At both ends of an electric cylinder's barrel, four fasteners hold the end part and also give the next part a thread to bolt to. Each sits in a 10.5 mm counterbore 21 mm deep, over a floor with a 6.6 mm hole, 5 mm thick at the front and 2 mm at the rear, and enters an M6 thread 20 mm deep in aluminium. From the outer face, an M6 screw must find thread reaching at least 16 mm deep. The cylinder's 1,500 N peak, pushing or pulling, is shared by four. That makes 4,000 a year.

No standard screw has a tapped head this long, so it is turned from 42CrMo4 bar bought at 30 HRC, which needs no later hardening, and zinc plated.

The head is 10 mm in diameter and 20.5 mm long, so it ends 0.5 mm below the outer face. Its M6 thread goes 16 mm deep, 16.5 mm from that face. A 6 mm hexagon socket is broached 3.5 mm into the mouth, over a 6.1 mm pilot bore 4.5 mm deep. The next screw passes through the socket and still finds 11.5 mm of thread. The drill's full diameter stops 2.9 mm short of the head's underside, and its 118° point 1.4 mm short.

The M6 shank is 20 mm long and engages the barrel by 15 mm at the front and 18 mm at the rear. A 4.6 mm relief under the head ends the thread; 375 N there gives 23 MPa before preload.

CAD program (CadQuery, mm):

```python
"""Sleeve screw; z = 0 is the head's underside, 21 mm below the end part's outer face, and the head points to +Z."""

import math
import cadquery as cq

LEAD_IN = 0.5
EDGE = 0.3
PITCH = {2: 0.4, 2.5: 0.45, 3: 0.5, 4: 0.7, 5: 0.8, 6: 1}  # ISO coarse
BOLT = 6
SLEEVE_D = 10
SLEEVE_HEAD = 20.5
SLEEVE_SHANK = 20
SLEEVE_KEY, SLEEVE_SOCKET, SLEEVE_PILOT, SLEEVE_PILOT_L, SLEEVE_TAP, SLEEVE_DRILL = 6, 3.5, 6.1, 4.5, 16, 17.6
SLEEVE_NECK, SLEEVE_NECK_L = 4.6, 2

# head
screw = (
    cq.Workplane("XY")
    .circle(SLEEVE_D / 2)
    .extrude(SLEEVE_HEAD)
    .faces("<Z").edges().chamfer(EDGE)
    .faces(">Z").edges().chamfer(LEAD_IN)
)

# neck and shank
screw = (
    screw
    .faces("<Z").workplane().circle(SLEEVE_NECK / 2).extrude(SLEEVE_NECK_L)
    .faces("<Z").workplane().circle(BOLT / 2).extrude(SLEEVE_SHANK - SLEEVE_NECK_L)
    .faces("<Z").edges().chamfer(0.7)
)

# pilot, thread, tap drill and key socket
screw = (
    screw
    .faces(">Z").workplane().hole(SLEEVE_PILOT, SLEEVE_PILOT_L)
    .faces(">Z").workplane().hole(BOLT, SLEEVE_TAP)
    .faces(">Z").workplane().hole(BOLT - PITCH[BOLT], SLEEVE_DRILL)
    .faces(">Z").workplane()
    .polygon(6, SLEEVE_KEY / math.cos(math.pi / 6))
    .cutBlind(-SLEEVE_SOCKET)
)

result = screw
```
